- Ten of these join the two toothed plates of a track sprocket and keep the belt centred on it.
- Datum: the sprocket's axis for radii, and the middle plane between the plates.
- Plates: 4.76 mm thick, inner faces 34 mm apart. Each has ten slots at a radius of 50 mm, 8.25 mm radially by 5.01 mm.
- Belt: two rows of lugs with a channel between them, 29.7 mm wide at its floor and 34 mm at the lug tips. The floor runs at a radius of 82.3 mm, the tips at 64.3 mm.
- A socket for the shaft's nut needs the space inside a radius of 37 mm.
- Loads: up to 345 N sideways from the belt on one guide; up to 60 N along the rim at each slot.
- Runs in mud and grit.
- 6,000 a year.

At 6,000 a year with no tooling, each guide should be one flat laser-cut piece that needs no fixture. I cut it from 4.76 mm S235, which fits the slots.

A bar 34 mm wide, from radius 44 to 56 mm, sets the plates' distance. Tabs 8 mm wide enter both slots and end flush outside, where they are welded. Ten guides thus also turn the two plates into line, tooth to tooth.

From the bar a finger 25 mm wide reaches out between the lugs. It should guide the belt but not carry it, so it ends at radius 80.3 mm, 2 mm short of the channel's floor. A gap of 0.5 mm would be too little: at each finger the plates have a pocket for the lugs, with its rounded edges about 33 mm wide at their rim of radius 88.3 mm, and a taut belt crosses it straight, up to (16.5 mm)² / (2 x 88.3 mm) = 1.5 mm nearer the axis. The finger would then press up to 1 mm into the floor; with 2 mm, 0.5 mm stays free. Its sides keep about 3.5 mm from the lugs. The last 8 mm narrows by 3 mm a side, so that a belt running off-centre is led back in.

Pushed at its tip, the finger sees 345 N x 24 mm / 496 mm³ = 17 MPa.

The part in FreeCAD (millimetres):

```python
"""Sprocket guide. Spaces the two toothed plates (stars) by its bar and clocks them by its tabs, and its finger, on +X, runs between a pair of lugs."""

from math import pi
import FreeCAD as App
import Part
from FreeCAD import Vector

PLATE = 4.76
PITCH = 58
BAND_IN = 10
TEETH = 10
SPROCKET_R = TEETH * PITCH / (2 * pi)
STAR_GAP = 34
TOOTH_EDGE = 2
GUIDE_W, GUIDE_FROM, GUIDE_BAR, GUIDE_TAB, GUIDE_LEAD = 25, 44, 12, 8, (3, 8)
GUIDE_TO, GUIDE_AT = SPROCKET_R - BAND_IN - 2, GUIDE_FROM + GUIDE_BAR / 2  # a taut belt sinks up to 1.5 into the stars' pockets

taper, along = GUIDE_LEAD
side = [(GUIDE_FROM, GUIDE_W / 2), (GUIDE_TO - along, GUIDE_W / 2), (GUIDE_TO, GUIDE_W / 2 - taper)]
outline = [Vector(x, -y, 0) for x, y in side] + [Vector(x, y, 0) for x, y in reversed(side)]
guide = Part.Face(Part.makePolygon(outline + outline[:1])).extrude(Vector(0, 0, PLATE))
upright = [e for e in guide.Edges if abs(e.CenterOfMass.z - PLATE / 2) < 0.01]
guide = guide.makeFillet(TOOTH_EDGE, [e for e in upright if e.CenterOfMass.x > GUIDE_AT])

tab_w = STAR_GAP + 2 * PLATE
bar = Part.makeBox(GUIDE_BAR, STAR_GAP, PLATE, Vector(GUIDE_AT - GUIDE_BAR / 2, -STAR_GAP / 2, 0))
tabs = Part.makeBox(GUIDE_TAB, tab_w, PLATE, Vector(GUIDE_AT - GUIDE_TAB / 2, -tab_w / 2, 0))
guide = guide.multiFuse([bar, tabs]).removeSplitter()

result = guide
Part.show(result)
```
